- A shaking table runs on three cranks of 0.5 mm throw, at up to 2,000 rpm. One is driven; the other two only follow. This part sits between the table and each following crank's bearing.
- Table: a seat 20 mm in diameter and 6 mm deep, open below, with a 13.5 mm hole going on above it.
- Bearing: 16 mm outside, 5 mm high, inner ring 10.6 mm across. It shares the seat's axis.
- The cranks may differ by up to 0.2 mm in place and throw. The part takes this up with no more than about 40 N, yet must turn its crank.
- It also carries its share of the table, which weighs 0.57 kg in all.
- Bearing grease may reach it.
- 600 a year.

With 40 N allowed at 0.2 mm, the radial stiffness should be about 200 N/mm. A ring of soft rubber gives that in the 2 mm between bearing and seat. I choose nitrile of 40 Shore A, which stands grease, pressed in a mould; the stiffness is an estimate to be tested. It also turns the crank, with 200 × 0.5² = 50 N mm a radian.

The cup is 20.2 mm outside and 15.8 mm inside, so it grips seat and bearing by 0.2 mm each and needs no glue. A lip 1 mm thick lies over the bearing's outer ring and carries the table, so no metal touches metal. Its 13.5 mm hole leaves the inner ring free. Small chamfers at the top edge and at the bore's mouth help it into the seat, and the bearing into it.

The model, in build123d:

```python
"""Bearing cushion. A rubber cup round a 688 bearing. It takes up what the three cranks differ in place and throw; its lip carries the table."""

from build123d import *

SEAT_SLIP = 0.02  # a bored seat's play on a pilot or a bearing
TABLE_BEARING_D = 16 + SEAT_SLIP
TABLE_BEARING_T, TABLE_HOLE_D = 5, 13.5
CUSHION_D, CUSHION_LIP, CUSHION_GRIP = 20, 1, 0.2  # the idling cranks' bearings float in the table on rubber, 40 Shore A: about 200 N/mm
CENTRE_MIN = (Align.CENTER, Align.CENTER, Align.MIN)
CUT = Mode.SUBTRACT


def turned(*profile):
    """A round body from the (r, z) corners of its half section."""
    with BuildPart() as body:
        with BuildSketch(Plane.XZ):
            Polygon(*profile, align=None)
        revolve(axis=Axis.Z)
    return body.part


def cushion_room():
    bore = TABLE_BEARING_D - SEAT_SLIP - CUSHION_GRIP
    return turned((0, 0), (bore / 2 + 0.5, 0), (bore / 2, 0.5), (bore / 2, TABLE_BEARING_T), (TABLE_HOLE_D / 2, TABLE_BEARING_T),
                  (TABLE_HOLE_D / 2, TABLE_BEARING_T + CUSHION_LIP), (0, TABLE_BEARING_T + CUSHION_LIP))


with BuildPart() as cushion:
    Cylinder((CUSHION_D + CUSHION_GRIP) / 2, TABLE_BEARING_T + CUSHION_LIP, align=CENTRE_MIN)
    chamfer(cushion.edges().group_by(Axis.Z)[-1], 0.5)
    add(cushion_room(), mode=CUT)

result = cushion.part
```
